We need the arm that turns a front wheel's knuckle when the tie rod pulls.

Datum: the kingpin's vertical axis and the height of the wheel's axis. The knuckle is a steel block 38.1 mm square around the kingpin, reaching 27.4 mm below the wheel's axis. Outboard of it the stub axle has a collar of 16 mm radius. A steel plate that carries the brake (50 N m) stands 28 mm outboard of the kingpin and needs support.

The tie rod's ball sits 27.8 mm inboard, 85.6 mm behind the kingpin and 8 mm below the wheel's axis. An M10 bolt holds it, with 9 mm from the ball's centre down to your part, washer included.

If one wheel jams, the tie rod pulls with 4,300 N, at worst square to the arm. Salt and spray. 200 a year.

Ball and washer put the arm's top face 17 mm below the wheel's axis. That clears the axle's collar by 1 mm and leaves 10.4 mm down to the knuckle's foot, so 9.53 mm plate fits. A flat laser-cut piece needs no bend.

The root wraps round the knuckle's rear and outboard faces and reaches the brake plate, so it can be welded to all three. Welds on two sides of the block resist the twist better than one butt joint. Square edges would leave no room for them: the block stands out only 0.9 mm below the arm, and the bead round the collar's foot needs more than the 1 mm above it. So both edges that meet the block are bevelled after cutting, 4.5 mm at 45° from each face. Weld the rear one from both faces and the outboard one from below, before the brake plate stands in the way; the outboard one's upper bevel gives the collar's bead 5.5 mm.

The most stressed section, at the root, is 31 mm wide and 78 mm from the pull: 4,300 × 78 = 335 N m. Of the thickness there, I count the 9 mm that the weld fills in the two bevels. Divided by 9 × 31² / 6 = 1,442 mm³, that is 233 MPa. S235 would be almost at yield, so I choose S355. The eye has a 10.4 mm hole in a 13.5 mm radius end, and a 12 mm radius eases the inner corner. Against the salt, arm and knuckle are zinc-plated together after welding.

The model, in build123d:

```python
"""Steering arm, as on the left wheel; turned over, it fits the right. y runs rearward from the kingpin; the eye lies inboard, at -x; z = 0 is the underside, 26.5 below the wheel's axis. Its root wraps round the knuckle."""

import math
from build123d import *

def sin(a):
    return math.sin(math.radians(a))


def cos(a):
    return math.cos(math.radians(a))


def outline(points, radius=0):
    """A polygon; a point may carry its own corner radius."""
    flat = [p[:2] for p in points]
    if sum(a[0] * b[1] - a[1] * b[0] for a, b in zip(flat, flat[1:] + flat[:1])) < 0:
        flat.reverse()
    with BuildSketch() as sketch:
        Polygon(*flat, align=None)
        for p in points:
            if r := p[2] if len(p) > 2 else radius:
                fillet(sketch.vertices().sort_by_distance((p[0], p[1], 0))[0], r)
    return sketch.sketch


TRACK = 680


def flat(shape, thickness, holes=(), openings=()):
    """A piece cut from sheet; holes are (x, y, diameter)."""
    with BuildPart() as piece:
        with BuildSketch():
            add(shape)
            for opening in openings:
                add(opening, mode=Mode.SUBTRACT)
            for x, y, d in holes:
                with Locations((x, y)):
                    Circle(d / 2, mode=Mode.SUBTRACT)
        extrude(amount=thickness, dir=(0, 0, 1))
    return piece.part


KINGPIN_X = TRACK / 2 - 60
KNUCKLE = 38.1
STEER_ARM = 90
ACKERMANN = 18
STEER_T = 9.53
BEVEL = 4.5  # at 45 degrees from each face, for the welds to the knuckle
BRAKE_X = 308

x, y = -STEER_ARM * sin(ACKERMANN), STEER_ARM * cos(ACKERMANN)
with BuildSketch() as shape:
    add(outline([(-3, KNUCKLE / 2), (KNUCKLE / 2, KNUCKLE / 2), (KNUCKLE / 2, -12), (BRAKE_X - KINGPIN_X, -12), (BRAKE_X - KINGPIN_X, 46, 20), (x + 13 * cos(40), y + 13 * sin(40)), (x - 13 * cos(40), y - 13 * sin(40)), (-6, 42, 12)]))
    with Locations((x, y)):
        Circle(13.5)

result = flat(shape.sketch, STEER_T, [(x, y, 10.4)])
for top, foot in ((0, BEVEL), (STEER_T, STEER_T - BEVEL)):  # bevels both edges that meet the knuckle
    result -= loft([Pos(0, 0, top) * Rectangle(KNUCKLE + 2 * BEVEL, KNUCKLE + 2 * BEVEL), Pos(0, 0, foot) * Rectangle(KNUCKLE, KNUCKLE)], ruled=True)
```
